This is the cutting jaw of a meniscus punch. It swings down into a window in the lower jaw and takes out a bite. Origin on its pivot, x toward the tip, y up, in mm, jaw shut.

- Window: 2.0 wide, its round end centred at x = 4.5 with radius 1. The cutting face is at y = −0.1.
- Stop: a roof at y = 0.9, from x = −2.8 to −1.7.
- Pivot pin: 1.28. Drive pin: 0.88, at (−1.1, −1.3).
- Rod's eye on the drive pin: 0.85 thick, reaching 1.2 ahead of that pin.
- Shut, the jaw stays within a 4.0 round centred at y = −0.4.
- It opens 52°. Cutting force 82 N at the tip; rod pull 300 N per bite, 900 N at overload.
- Tissue must not slip out forward, nor fluid be trapped.
- Steam, saline, resharpening; 2,000 a year.

An edge that met the tissue all at once would need far more force, so the rim is curved. A hollow of 2 mm radius breaks out through the flanks and leaves edges of about 60°. The beak hangs 0.6 mm below the side edges and hooks the tissue.

The jaw is 1.96 mm wide, for 0.02 mm a side in the window. The beak's end is rounded about the pivot, so the gap stays the same as it swings. A slot of 1.8 × 1 mm through the back lets fluid out of the hollow.

Behind the pivot, a tail meets the roof and stops the jaw with its edges just through the cutting plane. A 0.9 mm slit in the heel takes the rod's eye and leaves 0.53 mm on each side for the drive pin.

420 stainless hardens to about 52 HRC and can be reground. The jaw is milled from flat bar and hardened. Flanks and beak are ground last, to the gauged window.

The model, in OpenSCAD:

```openscad
/* Moving jaw. */

$fn = 96;

SLIT_W = 0.9;
TUBE_D = 4;
TIP_L = 19;
BITE = 2;
ROOF_Y = 1.3;
DOME_AT = TIP_L - TUBE_D / 2;
DIE_Y = 0.3;
JAW_PIVOT = [12.5, 0.4];
HEEL = [-1.1, -1.3];
PIN_D = 0.9;
JAW_PIN_D = 1.3;
CUT_GAP = 0.02;  // flanks and beak are ground about the pivot hole to the gauged window of their own frame
BEAK_DROP = 1.2;
TOOTH = 0.6;
BACK_Y = 1.3;
TAIL_X = -2.4;
HEEL_SLIT_TO = 0.6;
JAW_W = BITE - 2 * CUT_GAP;
BEAK_R = norm([DOME_AT + JAW_W / 2 - JAW_PIVOT.x, JAW_PIVOT.y - DIE_Y]);
BEAK_X = sqrt(pow(BEAK_R, 2) - pow(BEAK_DROP, 2));
BEAK_BLANK = BEAK_R + 0.1;
STOP_Y = ROOF_Y - JAW_PIVOT.y;
// x, y, corner radius
PUNCH_ROWS = [
    [TAIL_X, STOP_Y, 0.1], [-0.7, STOP_Y, 1.6], [0.3, BACK_Y, 1], [3.2, BACK_Y, 6],
    [BEAK_BLANK, 0.2, 0], [BEAK_BLANK, -BEAK_DROP, 0], [1.5, -BEAK_DROP, 1.6], [-0.3, -2.4, 1], [TAIL_X, -2.4, 1]
];
HOLLOW_R = 2;
HOLLOW_FROM = 3;
HOLLOW_RISE = sqrt(pow(HOLLOW_R, 2) - pow(JAW_W / 2, 2)) - TOOTH;
HOLLOW_TO = BEAK_X - sqrt(pow(HOLLOW_R, 2) - pow(HOLLOW_RISE, 2));
HOLLOW_Y = -BEAK_DROP - HOLLOW_RISE;
VENT_W = 1;  // lets fluid out of the hollow
VENT_L = 1.8;
VENT_AT = 3.7;

ARC_STEPS = 24;
eps = 0.01;

function xy(row) = [row[0], row[1]];
function unit(v) = v / norm(v);

// points of the arc that rounds corner p between its neighbours
function rounded(before, p, after, r) =
    r == 0 ? [p] :
    let (
        u = unit(before - p),
        v = unit(after - p),
        half = acos(u * v) / 2,
        centre = p + unit(u + v) * r / sin(half),
        from = p + u * r / tan(half) - centre,
        to = p + v * r / tan(half) - centre,
        start = atan2(from.y, from.x),
        sweep = (atan2(to.y, to.x) - start + 540) % 360 - 180
    )
    [for (i = [0 : ARC_STEPS])
        let (a = start + sweep * i / ARC_STEPS)
        centre + r * [cos(a), sin(a)]];

module punched(rows) {
    n = len(rows);
    linear_extrude(height = 2 * BITE, center = true)
        polygon([
            for (i = [0 : n - 1])
                for (p = rounded(xy(rows[(i + n - 1) % n]), xy(rows[i]), xy(rows[(i + 1) % n]), rows[i][2]))
                    p
        ]);
}

// The round of the tip, as it lies about the jaw's pivot.
module flush() {
    translate([-JAW_PIVOT.x, -JAW_PIVOT.y, 0])
        rotate([0, 90, 0])
            cylinder(d = TUBE_D, h = TIP_L);
}

// disc with a full round rim, about the pivot
module beak_round() {
    rotate_extrude($fn = 192) {
        translate([0, -JAW_W / 2])
            square([BEAK_R - JAW_W / 2, JAW_W]);
        translate([BEAK_R - JAW_W / 2, 0])
            circle(d = JAW_W, $fn = 48);
    }
}

module vent() {
    hull()
        for (side = [-1, 1])
            translate([VENT_AT + side * (VENT_L - VENT_W) / 2, 0, 0])
                rotate([90, 0, 0])
                    cylinder(d = VENT_W, h = 2 * TUBE_D, center = true);
}

// round-ended hollow behind the tooth
module hollow() {
    hull()
        for (x = [HOLLOW_FROM, HOLLOW_TO])
            translate([x, HOLLOW_Y, 0])
                sphere(r = HOLLOW_R);
}

module heel_slit() {
    translate([HEEL_SLIT_TO - TIP_L, -TIP_L / 2, -SLIT_W / 2])
        cube([TIP_L, TIP_L, SLIT_W]);
}

module jaw() {
    difference() {
        intersection() {
            punched(PUNCH_ROWS);
            beak_round();
            flush();
        }
        vent();
        hollow();
        heel_slit();
    }
}

// pivot and heel pin holes, through both flanks
difference() {
    jaw();
    cylinder(d = JAW_PIN_D, h = JAW_W + 2 * eps, center = true);
    translate([HEEL.x, HEEL.y, 0])
        cylinder(d = PIN_D, h = JAW_W + 2 * eps, center = true);
}
```
